Two steel plates carry the gears of a model tank's gearbox. Three of these parts hold them together.

- The plates stand 20 mm apart, each 1.5 mm thick, with reamed 3.8 mm holes in line.
- They must stay parallel and in register, since the gear pins' bearings sit half in each.
- Only the inner plate is fixed to the hull. A rib under the outer one takes some of its downward load, but allow for all its forces, up to 110 N, coming back through the three parts.
- A gear's teeth pass 3.2 mm from one part's axis.
- Each plate must come off by itself, from its outer side. At one place a second plate, also 1.5 mm, is clamped on top.
- Quantity: 120,000 a year.

Register and spacing both depend on the ends, so I turn the post from 5 mm brass bar. Brass cuts cleanly and takes fine threads. The bar's own surface stays as the outside and clears the gear by 0.7 mm.

The shoulders are 20 mm apart. Beyond each stands a spigot of 3.77 mm, which dowels the plate with 0.03 mm of play. It is 1.3 mm long, shorter than the plate is thick, so the screw's head clamps the plate and not the spigot.

A 2.05 mm hole runs right through and is tapped M2.5 for 7 mm from each end. A 6 mm screw finds about 4 mm of thread even through two plates.

The three need not share the load evenly. If one post took all 110 N, it would bend by 110 × 10 = 1,100 N mm at its ends, about 95 MPa, which drawn brass stands. A shallow groove, 1 mm wide and 0.4 mm deep, runs round it near one end and would see about 100 MPa.

The part in CadQuery (millimetres):

```python
"""Post."""

import cadquery as cq

GAP = 20
POST_D = 5
POST_THREAD = 7
POST_GROOVE = (4, 1, 0.4)  # distance from the shoulder at z = 0, width, depth
POST_SEAT, POST_SPIGOT = 3.8, 1.3  # a spigot at each end of a post dowels the plates to each other in reamed holes


def ring(profile):
    """A profile of (radius, z) turned about z."""
    return cq.Workplane("XZ").polyline(profile).close().revolve(360, (0, 0, 0), (0, 1, 0))


def post_end():
    """Radius and z of a post's spigot and shoulder."""
    spigot = (POST_SEAT - 0.03) / 2
    return [(spigot - 0.2, -POST_SPIGOT), (spigot, 0.2 - POST_SPIGOT), (spigot, 0), (POST_D / 2, 0)]


at, width, depth = POST_GROOVE
half = [(1.025, POST_THREAD - POST_SPIGOT), (1.25, POST_THREAD - POST_SPIGOT), (1.25, -POST_SPIGOT), *post_end()]
spacer = ring(half + [(radius, GAP - z) for radius, z in half[::-1]]).cut(
    ring([(POST_D / 2 - depth, at), (POST_D, at), (POST_D, at + width), (POST_D / 2 - depth, at + width)])
)

result = spacer
```
